Design the upright for the front corners of a welded cleanroom storage rack, left and right. It stands on a foot plate whose M16 weld nut, 24 mm across flats and 13 mm high, has to sit inside it. Measured from its lower end, the shelves' top faces lie at 188, 688 and 1,188 mm, and the frame ends at 1,308 mm including a 1.5 mm cap. Rails 38 mm square butt against two sides. A 4.8 mm data cable with its plug climbs from shelf to shelf out of sight; it enters on the side facing the shelves, 20 mm below a shelf's top, through rubber grommets for 20 mm holes with 25 mm flanges. The worst corner load is 1.8 kN. The rack is wiped with isopropanol. We need 240 a year.

The post has to be hollow, for the nut and for the cable. Stock 304 square tube, 38 × 38 × 1.5 mm, matches the rails and leaves 35 mm inside; the nut measures 27.7 mm over its corners. Stainless needs no paint and stands up to the wiping.

It is sawn square to 1,306.5 mm, which leaves 1.5 mm for the cap. Three 20 mm holes go through one wall only, at 168, 668 and 1,168 mm, each 20 mm below a shelf's top. The 25 mm grommet flange fits on the 32 mm flat between the tube's corner radii.

The holes lie on the middle of the face, so the same post serves left and right when turned half round. At a hole about 183 mm² of steel is left, and 1,800/183 gives 10 MPa, so the cable holes cost no strength that matters.

CAD program (CadQuery, mm):

```python
"""Front post."""

import cadquery as cq

HEIGHT = 1400
TUBE, TUBE_WALL, TUBE_R = 38, 1.5, 3
FRAME_Z = 92
SHEET = 1.5
POST_L = HEIGHT - SHEET - FRAME_Z
DECK_Z = (280, 780, 1280)
EDGE = 40
CABLE_HOLE, CABLE_Z = 20, -EDGE / 2  # from the decks into the front posts
length = POST_L
hole = CABLE_HOLE
places = [z + CABLE_Z - FRAME_Z for z in DECK_Z]

bore = (
    cq.Workplane("XY")
    .rect(TUBE - 2 * TUBE_WALL, TUBE - 2 * TUBE_WALL)
    .extrude(length)
    .edges("|Z")
    .fillet(TUBE_R - TUBE_WALL)
)
cable_holes = (
    cq.Workplane("YZ", origin=(TUBE / 2, 0, 0))
    .pushPoints([(0, z) for z in places])
    .circle(hole / 2)
    .extrude(-2 * TUBE_WALL)
)

result = (
    cq.Workplane("XY")
    .rect(TUBE, TUBE)
    .extrude(length)
    .edges("|Z")
    .fillet(TUBE_R)
    .cut(bore)
    .cut(cable_holes)
)
```
